This lever of a hand garlic press holds the clove, lets pulp out and carries one grip. Datum: the pivot axis, with x along the closed handle and y toward the plunger.

- Plunger, closed: oval from x 26.9 to 62.1, 32 wide at y 6; x 26.4 to 57.8, 30.3 wide at y −18. It swings about the pivot.
- Its face stops 2.3 mm inside a plane through the pivot, 22.5° below x.
- A pad stops on that plane from outside. Its 52 pins (1.7 mm tapering to 1.3, 3.2 long) stand in columns of 5, 8, 9, 8, 9, 8, 5: pitch 4.4, rows 3.2, centred 44.5 from the pivot.
- The plunger's tongue, 5.85 thick with a 12.5 mm arc, turns 319.5°; pulp mustn't pass it.
- Pivot pin: 4.9 mm, stepping to 3.9 at z −4.
- Opposing stop: x 136, y 7.5.
- Soft grip: 61 × 13.5 mm, centred at x 142.
- 300 N on the grip, up to x 156, without lasting bend.
- Juice, hot washing.
- 100,000 a year.

Cup, sieve, fork and handle in one piece suit zinc die casting: 100,000 a year pays for a die that cores all 52 holes. Chrome plating protects the zinc from juice.

The bore leaves 0.3 mm at the plunger's ends and 0.45 mm at its sides, and curves with its arc. The floor is 2 mm thick. Its holes are 2.2 mm inside and flare to 3 × 2.6 mm, which admits the pins and lets the die draw.

Two cheeks, about 3 mm thick, leave a 6 mm slot for the tongue. The slot is cast narrower, 5.1 mm at its waist, and its flats are milled to size up to 12.3 mm from the pivot. The pivot bore and the grip's cross-holes run across the die's draw, so they are drilled. A ramp closes the slot's floor, 0.3 mm from the tongue's arc.

The neck has a rib on its inner face. At x 80, 300 N at the grip's centre gives about 166 MPa, against a yield of 220. With the load at x 156 it reaches about 204 (300 N × 76 mm on a section modulus of 112 mm³), so the neck meets the brief with about 7% in hand. That sets the height of its back, 4.7 mm at the cup and 3.9 mm where it swells to the grip: 0.5 mm less all along gives about 230, and the rib's crest yields. Small notches yield sooner; I accept that until a sample is tested. A gusset backs the pulled side where neck meets cup.

The grip gets a grooved spine with two cross-holes. A 7.2 mm lug meets the opposing stop.

CAD program (CadQuery, mm):

```python
"""Cup lever."""

import cadquery as cq
from math import cos, hypot, radians, sin, tan

DIE_TILT = 6  # the dies open this far off y, along the plunger's mean path, so that the bore can follow its arc
DRAFT, CORE_DRAFT, SEAT_DRAFT = 1, 2, 3
SMALL_R, EDGE_R, END_R = 0.5, 0.8, 1.5
NOSE_R, NOSE_L, FORK_W, FORK_FLARE = 6, 28, 12, 4
SLOT_W, SLOT_L = 6, 22.5
CHEEK_FLAT = 12.3
PIVOT_D = 5
TAIL_D = 4
SHOULDER_Z = -4
SHOULDER_H = 0.3
CHUTE_W, CHUTE_L = 6.1, 30
RAMP_H, RAMP_T, RAMP_R = 3.6, 1.2, 0.4  # its height counts from the sieve's outer face
LEVELS = (-26, -18, -10, -2, NOSE_R, 14, 22)
CUP = [(23.8, 57.2, 33), (23.6, 60.8, 35.2), (23.4, 63.5, 37), (23.2, 65.3, 38.6), (23, 66.6, 40)]
PLUNGER = [(24.6, 54.9, 30), (26.4, 57.8, 30.3), (26.9, 59.8, 31), (27.5, 60.9, 31.4), (26.9, 62.1, 32), (25, 63.6, 33.5), (25, 66, 35.6)]
END_GAP, SIDE_GAP, CLOSED_GAP = 0.3, 0.45, 0.3  # at the plunger's ends, at its sides and under it
SIEVE_T = 2
BLEND_R = 4.5  # leads the bending from fork and heel into the cup's wall; as wide under the fork as beside it
SIEVE_ANGLE, PAD_ANGLE, SIEVE_R = 22.5, 18, 44.5
COLUMNS, COLUMN_PITCH, ROW_PITCH = (5, 8, 9, 8, 9, 8, 5), 4.4, 3.2
HOLE_D, MOUTH_L, MOUTH_W = 2.2, 3, 2.6
CUP_SEAT_Y, PLUNGER_SEAT_Y = -2.5, 17.5
HANDLE_W, PLATE_T, CAMBER = 13.5, 2.8, 1.2
HEEL_X = 73.5
HEEL_SLANT = 24
HEEL_R = 4
DISH_R, DISH_FLARE = 4.7, 10  # a round dish, which a fingertip wipes out, keeps the heel from sinking
CUP_DISH = (70, 4.4)
NECK_X, NECK_ROOT, NECK_H, NECK_R = 58, 4.7, 3.9, 1.5  # high enough that 300 N at x 156 doesn't bend the neck for good
SWELL_X, SWELL_L, BOLSTER_H, BOLSTER_R = 102, 8, 6.8, 4
TIP_X, TIP_Y, TIP_SLANT, TIP_R = 182, -1.2, 18, 4
RIB_W, RIB_H, RIB_FLARE = 2.2, 2.8, 3.3  # neck and rib grow toward the heel, as the bending does
GUSSET_AT, GUSSET_R, GUSSET_W, GUSSET_BLEND_R = (63.4, -4.5), 6, 3.5, 1
LUG_X, LUG_L, LUG_W, LUG_TAPER = 136, 5.5, 7, 8
GRIP_X = 142
GRIP_L = 61
GRIP_H = 10.8
GRIP_BOW = 170
GRIP_SLANT = DIE_TILT + CORE_DRAFT  # of the grip's ends
SPINE_W, SPINE_H, SPINE_CREST, GROOVE_W = 7.4, 8, -5, 3  # the grip covers a grooved spine
KEY_D, KEY_Y, KEY_PITCH = 2.5, 2, 36  # and runs through two holes across it


def slope(angle):
    return tan(radians(angle))


BORE = [(near - END_GAP, far + END_GAP, width + 2 * SIDE_GAP) for near, far, width in PLUNGER]
RAMP_Y = RAMP_H - RAMP_T / 2
RAMP_X = (NOSE_R + CLOSED_GAP + RAMP_T / 2 - RAMP_Y * cos(radians(PAD_ANGLE))) / sin(radians(PAD_ANGLE))
SHUTTER_R = hypot(RAMP_X, RAMP_Y) - RAMP_T / 2 - END_GAP
HOLES = [((i - len(COLUMNS) // 2) * COLUMN_PITCH, (j - (n - 1) / 2) * ROW_PITCH) for i, n in enumerate(COLUMNS) for j in range(n)]
LUG_H = (PLUNGER_SEAT_Y - CUP_SEAT_Y) / 2 - PLATE_T  # the lugs meet and end the stroke
CUP_HEEL = NOSE_R - CUP_SEAT_Y


def sieve(height=0):
    """The plane parallel to the sieve at a height above its outer face; its z points into the cup."""
    c, s = cos(radians(SIEVE_ANGLE)), sin(radians(SIEVE_ANGLE))
    return cq.Plane(origin=(SIEVE_R * c + height * s, height * c - SIEVE_R * s, 0), xDir=(c, -s, 0), normal=(s, c, 0))


def level(y):
    """The plane parallel to the cup's rim at height y."""
    return cq.Plane(origin=(0, y, 0), xDir=(1, 0, 0), normal=(0, 1, 0))


def across(x):
    """The plane square to the handle at x."""
    return cq.Plane(origin=(x, 0, 0), xDir=(0, 0, -1), normal=(1, 0, 0))


def turned(body, angle):
    """A body swung down about the pivot."""
    return body.rotate((0, 0, 0), (0, 0, 1), -angle)


def beyond(plane):
    """The room on the upper side of a plane."""
    return cq.Workplane(plane).rect(4 * TIP_X, 4 * TIP_X).extrude(2 * TIP_X)


def outline_on(body, plane):
    """The edges of a body's faces on a plane."""
    return (
        body.faces(cq.selectors.ParallelDirSelector(plane.zDir))
        .filter(lambda face: abs((face.Center() - plane.origin).dot(plane.zDir)) < 1e-4)
        .edges()
    )


def seams(body, *parts):
    """The edges along which the surfaces of a body's parts meet: those that lie on no edge of the parts."""
    known = cq.Compound.makeCompound([edge for part in parts for edge in part.edges().vals()])

    def is_seam(edge):
        points = [edge.positionAt(t) for t in (0.3, 0.6)]
        return any(cq.Vertex.makeVertex(*point.toTuple()).distance(known) > 1e-3 for point in points)

    return body.edges().filter(is_seam)


def flanks(width, y, lean):
    """A long wedge that drafts the sides of what it trims: width wide at height y, and narrowing upward by lean."""
    reach = 2 * HANDLE_W
    low, high = width / 2 + reach * slope(lean), width / 2 - reach * slope(lean)
    return (
        cq.Workplane(across(-2 * TIP_X))
        .polyline([(-low, y - reach), (low, y - reach), (high, y + reach), (-high, y + reach)])
        .close()
        .extrude(4 * TIP_X)
    )


def block(at, length, width, height, taper, flare=0):
    """A tapered block with rounded edges, standing on the handle's inner face. Its near end is wider by flare."""
    x, far, near = length / 2, width / 2, (width + flare) / 2
    return (
        cq.Workplane("XZ", origin=(at, -PLATE_T, 0))
        .polyline([(-x, -near), (x, -far), (x, far), (-x, near)])
        .close()
        .extrude(height, taper=taper)
        .edges("not >Y")
        .fillet(EDGE_R)
    )


def oval_body(ovals, floor):
    """A loft through ovals, cut off parallel to the sieve at the height floor."""
    sections = []
    for y, (near, far, width) in zip(LEVELS, ovals):
        centre = cq.Vector((near + far) / 2, y, 0)
        halves = [
            cq.Edge.makeEllipse(
                (far - near) / 2, width / 2, centre, cq.Vector(0, 1, 0), cq.Vector(1, 0, 0), start, start + 180
            )
            for start in (0, 180)
        ]
        sections.append(cq.Wire.assembleEdges(halves))
    return cq.Workplane(obj=cq.Solid.makeLoft(sections)).intersect(beyond(sieve(floor)))


def crown(x, height, corner):
    """The D section of a handle's back, at x."""
    side = height - CAMBER
    top = HANDLE_W / 2 - side * slope(DRAFT)
    outline = (
        cq.Workplane("XY")
        .moveTo(-top, side)
        .lineTo(-HANDLE_W / 2, 0)
        .lineTo(HANDLE_W / 2, 0)
        .lineTo(top, side)
        .threePointArc((0, height), (-top, side))
        .wire()
        .val()
    )
    section = cq.Face.makeFromWires(outline)
    section = section.fillet2D(corner, [vertex for vertex in section.Vertices() if vertex.Y > side / 2])
    return section.outerWire().moved(across(x).location)


def seat():
    """The room for a grip, between a handle's bolsters and round the arched spine that stiffens it."""
    arch = (
        cq.Workplane("XY", origin=(SPINE_CREST, SPINE_H - GRIP_BOW, -HANDLE_W))
        .circle(GRIP_BOW)
        .extrude(2 * HANDLE_W)
    )
    spine = (
        cq.Workplane("XY", origin=(0, 0, -HANDLE_W))
        .rect(GRIP_L + 2 * SWELL_L, 2 * GRIP_H)
        .extrude(2 * HANDLE_W)
        .intersect(arch)
        .intersect(flanks(SPINE_W, 0, CORE_DRAFT))
        .cut(flanks(GROOVE_W, 0, -CORE_DRAFT))
        .edges("%ELLIPSE")
        .fillet(SMALL_R)
    )
    low, high = GRIP_L / 2, GRIP_L / 2 + 2 * GRIP_H * slope(GRIP_SLANT)
    return (
        cq.Workplane("XY", origin=(0, 0, -HANDLE_W))
        .polyline([(-low, 0), (low, 0), (high, 2 * GRIP_H), (-high, 2 * GRIP_H)])
        .close()
        .extrude(2 * HANDLE_W)
        .cut(spine)
        .edges("<Y")
        .fillet(SMALL_R)
    )


def handle(heel):
    """Heel, neck, bolsters, spine, rib and lug. The sides lean toward the parting of the die."""
    foot = HEEL_X + (heel - PLATE_T) * slope(HEEL_SLANT)
    bar = (
        cq.Workplane("XY", origin=(0, 0, -HANDLE_W))
        .polyline([(NECK_X, 0), (NECK_X, -heel), (HEEL_X, -heel), (foot, -PLATE_T), (TIP_X + 1, -PLATE_T), (TIP_X + 1, 0)])
        .close()
        .extrude(2 * HANDLE_W)
        .edges(cq.selectors.NearestToPointSelector((foot, -PLATE_T, 0)))
        .fillet(HEEL_R)
        .edges(cq.selectors.NearestToPointSelector((HEEL_X, -heel, 0)))
        .fillet(END_R)
        .intersect(flanks(HANDLE_W, 0, DRAFT))
    )
    # The back tapers along the neck, swells to the bolsters, and ends in a slanted tip
    neck = [crown(NECK_X, NECK_ROOT, NECK_R), crown(SWELL_X, NECK_H, NECK_R)]
    bar = bar.union(cq.Solid.makeLoft(neck, True))
    swell = []
    for angle in range(0, 181, 30):
        share = (1 - cos(radians(angle))) / 2
        height, corner = (a + share * (b - a) for a, b in ((NECK_H, BOLSTER_H), (NECK_R, BOLSTER_R)))
        swell.append(crown(SWELL_X + SWELL_L * angle / 180, height, corner))
    bar = bar.union(cq.Solid.makeLoft(swell))
    bolster = crown(SWELL_X + SWELL_L, BOLSTER_H, BOLSTER_R)
    bar = bar.union(cq.Solid.extrudeLinear(bolster, [], cq.Vector(TIP_X - SWELL_X - SWELL_L, 0, 0)))
    top = (TIP_X - (GRIP_H - TIP_Y) * slope(TIP_SLANT), GRIP_H)
    bottom = (TIP_X + (heel + TIP_Y) * slope(DIE_TILT), -heel)
    tip = (
        cq.Workplane("XY", origin=(0, 0, -HANDLE_W))
        .polyline([(TIP_X + 1, -heel), (TIP_X + 1, GRIP_H), top, (TIP_X, TIP_Y), bottom])
        .close()
        .extrude(2 * HANDLE_W)
        .edges(cq.selectors.NearestToPointSelector((TIP_X, TIP_Y, 0)))
        .fillet(TIP_R)
    )
    bar = seams(bar.cut(tip), bar, tip).edges("not |Z").fillet(END_R)
    bar = bar.cut(seat().translate((GRIP_X, 0, 0)))
    # Rib and stop lug on the inner face
    rib = block((HEEL_X + LUG_X) / 2, LUG_X - HEEL_X, RIB_W, RIB_H, CORE_DRAFT, RIB_FLARE)
    rib = rib.union(block(LUG_X, LUG_L, LUG_W, LUG_H, LUG_TAPER))
    return seams(bar.union(rib), bar, rib).fillet(SMALL_R)


def dish(centre):
    """The ball-ended core of a heel."""
    c, s = cos(radians(DISH_FLARE)), sin(radians(DISH_FLARE))
    middle = radians(-(90 + DISH_FLARE) / 2)
    core = (
        cq.Workplane("XY")
        .moveTo(0, -DISH_R)
        .threePointArc((DISH_R * cos(middle), DISH_R * sin(middle)), (DISH_R * c, -DISH_R * s))
        .lineTo(DISH_R * (c + 2 * s), DISH_R * (2 * c - s))
        .lineTo(0, 2 * DISH_R)
        .close()
        .revolve(360, (0, 0, 0), (0, 1, 0))
    )
    return turned(core, DIE_TILT).translate((centre[0], centre[1], 0))


def nose():
    """The fork, before its sides are drafted and its slot is cut."""
    c, s = cos(radians(FORK_FLARE)), sin(radians(FORK_FLARE))
    middle = radians(180 - FORK_FLARE / 2)
    return (
        cq.Workplane("XY", origin=(0, 0, -FORK_W))
        .moveTo(0, NOSE_R)
        .threePointArc((NOSE_R * cos(middle), NOSE_R * sin(middle)), (-NOSE_R * s, -NOSE_R * c))
        .lineTo(NOSE_L * c - NOSE_R * s, -NOSE_R * c - NOSE_L * s)
        .lineTo(NOSE_L, NOSE_R)
        .close()
        .extrude(2 * FORK_W)
    )


def waisted(width, y):
    """A gap that is cored from both sides, narrowest at height y."""
    return flanks(width, y, CORE_DRAFT).union(flanks(width, y, -CORE_DRAFT))


def fork_slot():
    """The room between the cheeks. Beyond their flats the ramp floors it, as a chute that empties into the cup."""
    chute = (
        cq.Workplane("XY", origin=(0, RAMP_Y, -SLOT_W))
        .rect(CHUTE_L, CHUTE_L, centered=False)
        .extrude(2 * SLOT_W)
    )
    ramp = (
        cq.Workplane("XY", origin=(CHUTE_L, RAMP_Y, -SLOT_W))
        .slot2D(2 * (CHUTE_L - RAMP_X) + RAMP_T, RAMP_T)
        .extrude(2 * SLOT_W)
    )
    slot = (
        cq.Workplane("XY", origin=(0, 0, -SLOT_W))
        .rect(2 * SLOT_L, 2 * FORK_W)
        .extrude(2 * SLOT_W)
        .union(turned(chute, SIEVE_ANGLE))
        .cut(turned(ramp, SIEVE_ANGLE))
        .edges(cq.selectors.NearestToPointSelector((SLOT_L, -NOSE_R, 0)))
        .fillet(END_R)
        .intersect(turned(waisted(CHUTE_W, RAMP_Y), SIEVE_ANGLE))
    )

    def along_ramp(edge):
        middle = edge.positionAt(0.5)
        return SHUTTER_R <= middle.x <= SLOT_L + RAMP_T and -FORK_W <= middle.y <= 0

    slot = slot.edges("not |Z").filter(along_ramp).fillet(RAMP_R)
    flats = cq.Workplane("XY").box(2 * CHEEK_FLAT, 2 * FORK_W, SLOT_W)
    return slot.intersect(turned(beyond(across(CHEEK_FLAT)), DIE_TILT)).union(turned(flats, DIE_TILT))


def stepped_pin(top, end):
    """The stepped pivot bore, between two heights."""
    shank, tail = PIVOT_D / 2, TAIL_D / 2
    return (
        cq.Workplane("XZ")
        .polyline([(0, top), (0, end), (tail, end), (tail, SHOULDER_Z - SHOULDER_H), (shank, SHOULDER_Z), (shank, top)])
        .close()
        .revolve(360, (0, 0, 0), (0, 1, 0))
    )


def sieve_hole():
    """It widens outward, so pulp doesn't wedge. One side follows the die's draw, the other the way of the pad's pin."""
    shift = SIEVE_T * slope(SIEVE_ANGLE - DIE_TILT + SEAT_DRAFT) - (MOUTH_L - HOLE_D) / 2
    up = cq.Vector(0, 0, 1)
    mouth = cq.Wire.makeEllipse(MOUTH_L / 2, MOUTH_W / 2, cq.Vector(shift, 0, 0), up, cq.Vector(1, 0, 0))
    return cq.Solid.makeLoft([mouth, cq.Wire.makeCircle(HOLE_D / 2, cq.Vector(0, 0, SIEVE_T), up)])


gusset = (
    cq.Workplane(cq.Plane(origin=(GUSSET_AT[0], GUSSET_AT[1], -HANDLE_W / 2), xDir=(-1, 0, 0), normal=(0, 0, 1)))
    .circle(GUSSET_R)
    .extrude(HANDLE_W)
    .intersect(flanks(GUSSET_W, GUSSET_AT[1], -CORE_DRAFT))
    .edges("%ELLIPSE")
    .fillet(EDGE_R)
)

# Nose, handle and cup
lever = nose().intersect(flanks(FORK_W, NOSE_R, -DRAFT))
lever = lever.union(handle(CUP_HEEL).rotate((0, 0, 0), (1, 0, 0), 180).translate((0, CUP_SEAT_Y, 0)))
cup = oval_body(CUP, -BLEND_R)
lever = seams(lever.union(cup), lever, cup).fillet(BLEND_R)
lever = lever.cut(cq.Workplane(sieve()).circle(SIEVE_R - SLOT_L).extrude(-2 * BLEND_R))
rims = outline_on(lever, level(NOSE_R)).edges("not |Z")
lever = rims.add(outline_on(lever, sieve())).fillet(EDGE_R)
lever = seams(lever.union(gusset), lever, gusset).fillet(GUSSET_BLEND_R)
core = dish(CUP_DISH)
lever = seams(lever.cut(core), lever, core).fillet(SMALL_R)

# Bore, sieve and slot
bore = oval_body(BORE, SIEVE_T)
lever = seams(lever.cut(bore), lever, bore).fillet(END_R)
lever = outline_on(lever, sieve(SIEVE_T)).fillet(SMALL_R)
hole = sieve_hole()
lever = lever.cut(cq.Workplane(sieve()).pushPoints(HOLES).eachpoint(lambda at: hole.moved(at), True))
lever = lever.cut(fork_slot())
lever = lever.cut(stepped_pin(FORK_W, -FORK_W))
keys = (
    cq.Workplane("XY", origin=(GRIP_X, CUP_SEAT_Y - KEY_Y, -HANDLE_W / 2))
    .rarray(KEY_PITCH, 1, 2, 1)
    .circle(KEY_D / 2)
    .extrude(HANDLE_W)
)
result = lever.cut(keys)
```
